Crews reach the tablet and router in a drone's cargo box through a panel at its rear, opened by hand. The opening's frame is 260 mm wide and 274 high, and its flanges, 16 mm deep, give the panel a flat face to rest on all round. Measure from the frame's centre. Two bought hinges at the lower edge have leaves with 3.2 mm rivets at x = ±109, z = −117 and −108, and stop at 100° of opening. Two M3 captive screws meet threads in the roof at x = ±27, z = 127; their ferrules press into a 6 mm hole in 1 mm sheet, and their knobs stand 15 mm out when undone. With the drone on its legs, the hinge pins are about 80 mm above the ground, which the opened panel must not touch. The box is used outdoors, and 100 are needed a year.

The frame's flanges back the panel on all four sides, so it needs no bends of its own. It is a flat sheet of 1 mm 5052-H32, cut on the laser, and weighs about 190 g.

At 260 × 274 mm it covers the frame to its outer edges, with 2 mm corner radii. Opened to 100°, it hangs 10° below level. The knobs near its free edge then drop about 60 mm below the hinge pins and stay about 20 mm off the ground.

The four rivet holes are 3.3 mm. The two ferrule holes are 6 mm, drilled and reamed, because a press fit asks for a truer hole than the laser leaves. The 1 mm sheet is what the ferrules are made for. All edges are open to the hand, so they are broken before painting.

CAD program (FreeCAD, mm):

```python
"""Box door, drawn lying flat about its centre: the brief's z is y here, and the outer face lies on z = 1."""

import FreeCAD as App
import Part
from FreeCAD import Vector

CAPTIVE = {3: (6, 11, 4), 4: (7, 14, 5)}
BOX_W = 260
BOX_H = 274
BOX_T = 1
RIVET_HOLE = 3.3
RIVET_EDGE = 10
ROOF_LOCKS = (-27, 27)
LEAF_XS = (-109, 109)
DOOR_RIVETS = (20, 29)
RIVET_Z = BOX_H / 2 - RIVET_EDGE
DOOR_HOLES = [(x, z - BOX_H / 2) for x in LEAF_XS for z in DOOR_RIVETS]
LOCK_HOLES = [(x, RIVET_Z) for x in ROOF_LOCKS]


def flat_panel(width, height, thickness, *holes):
    """holes: (diameter, places)."""
    panel = Part.makeBox(width, height, thickness, Vector(-width / 2, -height / 2, 0))
    corners = [e for e in panel.Edges if e.BoundBox.ZLength > thickness / 2]
    panel = panel.makeFillet(2, corners)
    for diameter, places in holes:
        for x, y in places:
            panel = panel.cut(Part.makeCylinder(diameter / 2, thickness + 2, Vector(x, y, -1)))
    return panel


result = flat_panel(BOX_W, BOX_H, BOX_T, (RIVET_HOLE, DOOR_HOLES), (CAPTIVE[3][0], LOCK_HOLES))
Part.show(result)
```
